Room light must not creep past the closing edge of a sliding lid, because a fluorescence reader works underneath. Please design a strip to close that edge.

The lid is 3 mm thick and slides in an aluminium track 3.4 mm high. When shut, its straight edge stops 2.1 mm short of the track's end wall. Measured along that wall from the port's middle, the wall runs from −78.6 mm, where it ends in a 2.5 mm corner radius, to +67.4 mm. Beyond that a tail of the lid slides past, and nothing may stand in its way. The port itself reaches from −65 to +65 mm. The drive closes with 15 N, and most of that should be left for friction. The strip stays on the wall when the lid opens. 700 machines a year, one strip each.

The gap is 2.1 mm and varies with the lid's stop, so the strip has to give. I take soft black foam 3 mm thick, which the shut lid squeezes by 30 %. It then still fills the gap if the lid stops a few tenths short.

The section is 3 × 3 mm: as high as the lid's edge, and low enough to lie in the 3.4 mm track without rubbing on the top. It runs from −74 to +65 mm. That covers the port's whole length, stays out of the corner radius, and ends 2.4 mm before the tail's path.

Its face is 139 × 3 = 417 mm². A foam that yields at 5 kPa takes about 2 N of the drive's 15.

Die-cut from self-adhesive sheet, it needs no other fastening.

The part in FreeCAD (millimetres):

```python
"""Lid seal."""

import FreeCAD as App
import Part
from FreeCAD import Vector

LID_FRONT = -78
LID_REAR = 80
LID_TAIL_W = 12

LID_SEAL_T = 3
LID_SEAL_W = 3
LID_SEAL = (0, LID_SEAL_W, LID_FRONT + 4, LID_REAR - LID_TAIL_W - 3)

x0, x1, y0, y1 = LID_SEAL
seal = Part.makeBox(x1 - x0, y1 - y0, LID_SEAL_T, Vector(x0, y0, 0))

result = seal
Part.show(result)
```
